- Top half of a magnifier lamp's head; 50,000 a year.
- Datum: lens axis, with the head's underside at z = 0 and its tail along x.
- The lower shell meets it at z = 8. Its outline is a 71 mm radius with a tail narrowing at 23 degrees a side to x = 113.5; a lip stands 1.5 mm up inside.
- ST2.2 x 6.5 screws come from below at radius 65.5, at 65, 145, 215 and 295 degrees, their heads seated at z = 6.3. Two more go down into bosses at (105, ±17).
- The glass lens, 88 mm across, has its rim's top at z = 7.2. It needs an 85 mm view and soft pressure through 2 mm foam.
- The ring board's screw heads reach z = 13.6.
- The driver board's top is at z = 5.3, loose on 2.2 mm pegs at (68.5, -35), (71, -14) and (98.5, -12.7).
- A 30 mm thumb wheel turns at (87, -27.2), z = 10.6 to 13.6.
- A cover hinges on 2 mm pins at x = 40.5, z = 19.7; its O-rings need faces 50 mm apart.

This shell closes the head and also holds down what lies inside, which saves separate fixings. It is moulded in ABS V0, as it covers the electrics, with 2 mm walls. The roof's inside is at z = 14, just above the ring board's screws and the wheel.

A ring round the 85 mm opening comes down to z = 8.65. That leaves about 1.2 to 1.45 mm for the 2 mm foam, a squeeze of about a third, so the lens is held without hard plastic on it.

Three hollow posts reach down over the pegs to z = 5.3 and keep the driver board in place. Four slim bosses take the screws from below with 4.8 mm of thread, and ribs tie them to the wall. The two tail screws sit in wells from above. The side wall is cut away round the wheel, so its edge stands out for the thumb.

Two ears, 2 mm thick, carry the hinge. Their 2.2 mm holes let the pins turn, and need side cores.

The model, in FreeCAD:

```python
"""Upper shell."""

from math import cos, radians, sin, tan

import FreeCAD as App
import Part
from FreeCAD import Vector

DRAFT, ROOT_R = 1, 0.8  # of the mouldings
PILOT_D, CLEAR_D, BOSS_D = 1.7, 2.4, 4.6
RIB_T = 1.6
HEAD_R, TAIL_X, TAIL_ANGLE, TAIL_R = 71, 113.5, 23, 12
WALL = 2
SEAM_Z = 8
TOP_Z = 16
OPENING_R = 42.5
GASKET_TOP = 8.65
WELL_R = 65.5
WELL_ANGLES = (65, 145, 215, 295)
WELL_D = 5
TAIL_SCREWS, TAIL_SEAT = [(105, side * 17) for side in (-1, 1)], 9.7  # driven from above
BOARD_T = 1.2
DRIVER_Z = 4.1
DRIVER_POSTS = [(68.5, -35), (71, -14), (98.5, -12.7)]
PEG_D = 2.2
WHEEL_AT = (87, -27.2)
WHEEL_D = 30
HINGE_X = 40.5
HINGE_H = 3.7
HINGE_W = 50
HINGE_EAR_W = 9
HINGE_EAR_T = 2
EAR_BORE = 2.2


def polar(r, angle):
    return r * cos(radians(angle)), r * sin(radians(angle))


WELLS = [polar(WELL_R, a) for a in WELL_ANGLES]


def boss(d, tip, root, taper=DRAFT, at=(0, 0)):
    """A drafted post along z, d across at its tip."""
    height = abs(root - tip)
    return Part.makeCone(
        d / 2,
        d / 2 + height * tan(radians(taper)),
        height,
        Vector(*at, tip),
        Vector(0, 0, root - tip),
    )


def block(x, z, length, width, height, taper):
    """A block on the x axis, drafted from z; a negative height goes down."""
    sections = []
    for level, inset in ((z, 0), (z + height, abs(height) * tan(radians(taper)))):
        a, b = length / 2 - inset, width / 2 - inset
        corners = [(x - a, -b), (x + a, -b), (x + a, b), (x - a, b), (x - a, -b)]
        sections.append(Part.makePolygon([Vector(px, py, level) for px, py in corners]))
    return Part.makeLoft(sections, True, True)


def head_plan(z, inset=0):
    r, end, tail_r = HEAD_R - inset, TAIL_X - inset, TAIL_R - inset
    x, y = polar(r, 90 - TAIL_ANGLE)
    # centre of the tail corner, then its tangent point and middle
    cx = end - tail_r
    cy = (r - tail_r - cx * sin(radians(TAIL_ANGLE))) / cos(radians(TAIL_ANGLE))
    dx, dy = polar(tail_r, 90 - TAIL_ANGLE)
    mx, my = polar(tail_r, (90 - TAIL_ANGLE) / 2)

    def p(px, py):
        return Vector(px, py, z)

    curves = [
        Part.LineSegment(p(x, -y), p(cx + dx, -cy - dy)),
        Part.Arc(p(cx + dx, -cy - dy), p(cx + mx, -cy - my), p(end, -cy)),
        Part.LineSegment(p(end, -cy), p(end, cy)),
        Part.Arc(p(end, cy), p(cx + mx, cy + my), p(cx + dx, cy + dy)),
        Part.LineSegment(p(cx + dx, cy + dy), p(x, y)),
        Part.Arc(p(x, y), p(-r, 0), p(x, -y)),
    ]
    return Part.Wire([curve.toShape() for curve in curves])


def head(top, inset, radius):
    """The drafted head from the seam up, rounded around its top."""
    narrowing = (top - SEAM_Z) * tan(radians(DRAFT))
    solid = Part.makeLoft([head_plan(SEAM_Z, inset), head_plan(top, inset + narrowing)], True, True)
    return solid.makeFillet(radius, [e for e in solid.Edges if e.BoundBox.ZMin > top - 0.1])


def hinge_ear():
    """An ear at y = 0, drafted on both faces from the top of the shell."""
    top = TOP_Z + 2 * HINGE_H
    half = HINGE_EAR_W / 2
    half_top = half - 2 * HINGE_H / tan(radians(85))
    corners = [
        (HINGE_X - half, TOP_Z),
        (HINGE_X + half, TOP_Z),
        (HINGE_X + half_top, top),
        (HINGE_X - half_top, top),
        (HINGE_X - half, TOP_Z),
    ]
    outline = Part.Face(Part.makePolygon([Vector(x, -HINGE_EAR_T, z) for x, z in corners]))
    outline = outline.extrude(Vector(0, 2 * HINGE_EAR_T, 0))
    outline = outline.makeFillet(
        HINGE_H,
        [e for e in outline.Edges if e.BoundBox.ZMin > top - 0.1 and e.BoundBox.YLength > 1],
    )
    blade = block(HINGE_X, TOP_Z, 2 * HINGE_EAR_W, HINGE_EAR_T, 3 * HINGE_H, DRAFT * 0.6)
    return blade.common(outline)


roof = TOP_Z - WALL
shell = head(TOP_Z, 0, 2)
cavity = head(roof, WALL, ROOT_R)
shell = shell.cut(cavity)

shell = shell.fuse(
    Part.makeCone(OPENING_R + 1.8, OPENING_R + 2, roof - GASKET_TOP, Vector(0, 0, GASKET_TOP))
)  # presses the gasket on the lens
shell = shell.cut(boss(2 * OPENING_R, SEAM_Z, TOP_Z))

for well in WELLS:
    shell = shell.fuse(boss(BOSS_D, SEAM_Z, roof, at=well))
# each boss is tied to the wall
tie = block(HEAD_R - WALL - 0.5, roof, 3, RIB_T, SEAM_Z - roof, DRAFT)
for a in WELL_ANGLES:
    shell = shell.fuse(tie.rotated(Vector(0, 0, 0), Vector(0, 0, 1), a))
for well in WELLS:
    shell = shell.cut(boss(PILOT_D - 0.1, roof - 0.2, DRIVER_Z, DRAFT * 0.6, at=well))

for post in DRIVER_POSTS:  # hollow posts hold the driver board down on its pegs
    shell = shell.fuse(boss(BOSS_D, DRIVER_Z + BOARD_T, roof, at=post))
    shell = shell.cut(boss(PEG_D + 0.3, roof - 0.2, DRIVER_Z, DRAFT * 0.6, at=post))

for screw in TAIL_SCREWS:
    shell = shell.fuse(boss(WELL_D + 2.6, SEAM_Z, roof, at=screw))
    shell = shell.cut(boss(WELL_D, TAIL_SEAT, TOP_Z, at=screw))
    shell = shell.cut(Part.makeCylinder(CLEAR_D / 2, TOP_Z, Vector(*screw, 0)))

shell = shell.cut(boss(WHEEL_D + 1, roof, SEAM_Z, at=WHEEL_AT))

for side in (-1, 1):
    shell = shell.fuse(hinge_ear().translated(Vector(0, side * (HINGE_W + HINGE_EAR_T) / 2, 0)))
shell = shell.cut(
    Part.makeCylinder(
        EAR_BORE / 2, 2 * HINGE_W, Vector(HINGE_X, -HINGE_W, TOP_Z + HINGE_H), Vector(0, 1, 0)
    )
)

result = shell.removeSplitter()
Part.show(result)
```
